Four of these tie a piston's screw drive to its cylinder, inside the dry hull of an underwater vehicle.

- They stand between two parallel faces, 142.5 mm apart, on a circle of 52 mm radius.
- Both faces have 4.5 mm holes: one through a 6 mm plate, countersunk; the other through 9 mm of flange and cap.
- The drive pushes the piston with up to 4.4 kN, which pulls the two faces apart.
- A plastic cross-head slides 45 mm along two of the four and keeps the piston from turning against 5 N m. Its slots will be cut to suit.
- Around each one there is room only between the cylinder, 45.5 mm from the axis, and the hull's bore at 59.5 mm.
- 40 a year.

Each pillar carries 4,400 / 4 = 1,100 N in tension, and two also take 5 / (2 x 0.052) = 48 N sideways. Bright 6061 bar of 8 mm does both as it comes: only the ends are faced and tapped, and the drawn surface serves as the slideway.

At the tapped ends 37.7 mm² remain, so the pull gives 29 MPa. A side load at mid-length adds 48 x 142.5 / 4 / 50.3 = 34 MPa in the bar. The M4 screws see 1,100 / 8.78 = 125 MPa, which stainless ones bear.

The threads are 8.5 mm deep. Screws of 12 and 16 mm use 6 and 7 mm of that, so neither bottoms. On its circle the bar spans 48 to 56 mm from the axis, clear of cylinder and hull. Length matters most: all four must match, or the drive stands askew.

The model, in build123d:

```python
"""Pillar."""

from build123d import *

PISTON_X = 400
PISTON_STROKE = 45
CAP_X, CAP_SPIGOT, CAP_T = PISTON_X + PISTON_STROKE / 2, 8.5, 5
CYLINDER_L = 77
CYLINDER_FLANGE = 4
PISTON_L = 71
CROSSHEAD_T = 5
PILLAR_D = 8
PISTON_ROOM = 17
CROSSHEAD_X = PISTON_X - PISTON_L - CROSSHEAD_T
THRUST_X = CROSSHEAD_X - PISTON_STROKE / 2 - PISTON_ROOM  # the thrust housing's aft face
CYLINDER_X, FLANGE_X, CAP_END_X = (CAP_X + CAP_SPIGOT + x for x in (-CYLINDER_L, -CYLINDER_FLANGE, CAP_T))
PITCHES = {2: 0.4, 3: 0.5, 4: 0.7, 5: 0.8, 6: 1, 8: 1.25, 10: 1.5}  # ISO metric coarse
HANGING = (Align.CENTER, Align.CENTER, Align.MAX)


def facing(x, way, points=((0, 0),)):
    """Places on a face across the hull that looks aft (way 1) or forward (way -1)."""
    return [Plane((x, y, z), x_dir=(0, 1, 0), z_dir=(way, 0, 0)).location for y, z in points]


def outline(*points, plane=Plane.XY):
    """A closed sketch through points; a third number makes the edge up to that point an arc of that radius (clockwise if positive)."""
    with BuildSketch(plane) as sketch:
        with BuildLine():
            for a, b in zip(points, points[1:] + points[:1]):
                RadiusArc(a[:2], b[:2], b[2]) if len(b) > 2 else Line(a[:2], b[:2])
        make_face()
    return sketch.sketch


def drill(places, d, depth):
    with Locations(*places):
        Cylinder(d / 2, depth, align=HANGING, mode=Mode.SUBTRACT)


def tap(places, d, depth):
    """Blind threads, with the tap drill's run-out below them."""
    drill(places, d, depth)
    drill(places, d - PITCHES[d], depth + 1.6 * PITCHES[d])


d = PILLAR_D
length = FLANGE_X - THRUST_X
depth = 8.5

with BuildPart() as bar:
    revolve(outline((0, 0), (0, d / 2 - 0.3), (0.3, d / 2), (length - 0.3, d / 2), (length, d / 2 - 0.3), (length, 0)), Axis.X)
    tap(facing(0, -1) + facing(length, 1), 4, depth)

result = bar.part
```
